Background: an indoor quadcopter carries its battery on top, and pilots swap it every few minutes. This piece holds it, and also supports the middle of two sloping guards. Datum: centre of the main plate's top; battery along x, up z; mm.

- Battery: 17.6 wide, 13.8 high, corners of radius 2, 28 g. Its underside lies at z 1.6, level with rubber pads fore and aft. It slides in along x from one end.
- It must stay put without a strap or catch, with 25 times its weight (7 N) along x in a crash.
- Upright M2 screws at (0, ±18) clamp guards and piece to the plate.
- Guard undersides: z 4.7 at the screws, rising inward at 28 degrees. Their inner edges, cut square to the sheet, end at |y| 13.1 underneath.
- The plate's bar underneath is 5.7 wide.
- Dry halls, 5 to 35 °C; 500 a year.

With no strap or catch, the grip has to come from stretch, so the piece is an elastic band with feet. TPU of 85 Shore A stretches by hand. I mould it, parting the mould in the middle of the width; a slide from below forms the two screw holes.

The opening is smaller than the battery: 0.7 mm too low, and 0.4 mm too narrow at each side near the top. Lower down it has up to 0.5 mm of play a side, so the battery starts easily. Both mouths have a 0.6 mm lead-in. I estimate that it holds with 26 N against the 7 N asked, to be tested. Walls and floor are about 1.6 mm thick.

At each side a shoulder carries the guard on a face cut to its slope, and rises inside the guard's edge with 0.45 mm of play. A small window lightens each shoulder. The width of 5.7 mm matches the bar below.

The model, in OpenSCAD:

```openscad
// Battery loop. Stretches round the pack and carries the guards' middles.

$fn = 96;
eps = 0.01;

STACK_PITCH = 25.5;  // standard whoop board pattern, M2, turned 45 degrees
STACK_R = STACK_PITCH / sqrt(2);
M2_PRINTED = 2.4;
PLATE_Z = 22;
PLATE_T = 2;
DECK_Z = PLATE_Z + PLATE_T;
GUARD_T = 2;
GUARD_SLOPE = 28;
GUARD_Y = 12.4;
GUARD_Z = 34;
NOTCH_S = 1.9;
SIN = sin(GUARD_SLOPE);
COS = cos(GUARD_SLOPE);
TAN = tan(GUARD_SLOPE);
PACK_W = 17.6;
PACK_H = 13.8;
LOOP_W = 5.7;
LOOP_WALL = 1.6;
LOOP_SHELF_Z = 32.6;
NOTCH_PLAY = 0.4;
LOOP_BEVEL = [1.3, 15, 0.6];  // run, width, drop
// the pack lifts the roof and spreads the walls' tops; low down it has play
LOOP_GRIP = 0.7;
LOOP_PINCH = 0.4;
LOOP_PLAY = 0.5;
LOOP_LEAD_IN = 0.6;
PAD_H = 1.6;
PACK_Z = DECK_Z + PAD_H;
LOOP_HALF = PACK_W / 2 - LOOP_PINCH + LOOP_WALL;
LOOP_TOP = PACK_Z + PACK_H - LOOP_GRIP + LOOP_WALL;
LOOP_WINDOW = [11.2, 15.2, LOOP_WALL, 4.8];  // y from, y to, z from, z to

// Height of a guard's upper face, y from the spine.
function guard_top(y) = GUARD_Z - (y - GUARD_Y) * TAN;

// Height of a guard's underside above the main plate, y from the spine.
function guard_seat(y) = guard_top(y) - GUARD_T / COS - DECK_Z;

function unit(v) = v / norm(v);

// The points of corner p = [x, y, radius] between its neighbours a and b.
function corner(a, p, b) =
    let (at = [p[0], p[1]], r = p[2])
    r == 0 ? [at] :
    let (
        u = unit([a[0], a[1]] - at),
        v = unit([b[0], b[1]] - at),
        h = acos(u * v) / 2,
        centre = at + unit(u + v) * r / sin(h),
        start = at + u * r / tan(h) - centre,
        sweep = (180 - 2 * h) * sign(cross(v, u)),
        n = ceil($fn * abs(sweep) / 360)
    )
    [for (i = [0 : n])
        let (t = sweep * i / n)
        centre + [start[0] * cos(t) - start[1] * sin(t),
                  start[0] * sin(t) + start[1] * cos(t)]];

// A flat face through corners [x, y, radius].
module outline(corners) {
    n = len(corners);
    polygon([for (i = [0 : n - 1])
        each corner(corners[(i + n - 1) % n], corners[i], corners[(i + 1) % n])]);
}

// The corners of a shape that is symmetric about its second axis.
function both_sides(half) =
    concat(half, [for (i = [len(half) - 1 : -1 : 0]) [-half[i][0], half[i][1], half[i][2]]]);

end = STACK_R + LOOP_W / 2;
shelf = LOOP_SHELF_Z - DECK_Z;
top = LOOP_TOP - DECK_Z;
stop_y = GUARD_Y + NOTCH_S * COS - GUARD_T * SIN - NOTCH_PLAY;
half = [
    [end, 0, 0],
    [end, guard_seat(end), 0.4],
    [stop_y, guard_seat(stop_y), 0],
    [stop_y + (shelf - guard_seat(stop_y)) * TAN, shelf, 0.3],
    [LOOP_HALF + LOOP_PINCH, shelf, 0.5],
    [LOOP_HALF, top, 1.5]
];

module pack_profile() {
    outline(both_sides([
        [PACK_W / 2 + LOOP_PLAY, PAD_H, 1.2],
        [PACK_W / 2 - LOOP_PINCH, top - LOOP_WALL, 1.5]
    ]));
}

// The pack's opening, with a lead-in at both mouths.
module pack_opening() {
    linear_extrude(LOOP_W + 2 * eps, center = true)
        pack_profile();
    for (side = [0, 1])
        mirror([0, 0, side])
            hull() {
                translate([0, 0, LOOP_W / 2 - LOOP_LEAD_IN - eps])
                    linear_extrude(eps)
                        offset(delta = -eps) pack_profile();
                translate([0, 0, LOOP_W / 2 + eps])
                    linear_extrude(eps)
                        offset(delta = LOOP_LEAD_IN + eps) pack_profile();
            }
}

module windows() {
    y0 = LOOP_WINDOW[0];
    y1 = LOOP_WINDOW[1];
    z0 = LOOP_WINDOW[2];
    z1 = LOOP_WINDOW[3];
    linear_extrude(LOOP_W + 2 * eps, center = true)
        for (side = [-1, 1])
            translate([side * (y0 + y1) / 2, (z0 + z1) / 2])
                offset(r = 1)
                    square([y1 - y0 - 2, z1 - z0 - 2], center = true);
}

// the bevel on the roof's rear edge
module bevel() {
    run = LOOP_BEVEL[0];
    width = LOOP_BEVEL[1];
    drop = LOOP_BEVEL[2];
    rotate([90, 0, 0])
        linear_extrude(width, center = true)
            polygon([
                [LOOP_W / 2 - run - eps * run / drop, top + eps],
                [LOOP_W / 2 + eps, top - drop - eps * drop / run],
                [LOOP_W / 2 + eps, top + eps]
            ]);
}

module loop() {
    difference() {
        rotate([90, 0, 90])
            difference() {
                linear_extrude(LOOP_W, center = true)
                    outline(both_sides(half));
                pack_opening();
                windows();
            }
        bevel();
        for (side = [-1, 1])
            translate([0, side * STACK_R, -eps])
                cylinder(h = top + 2 * eps, r = M2_PRINTED / 2);
    }
}

loop();
```
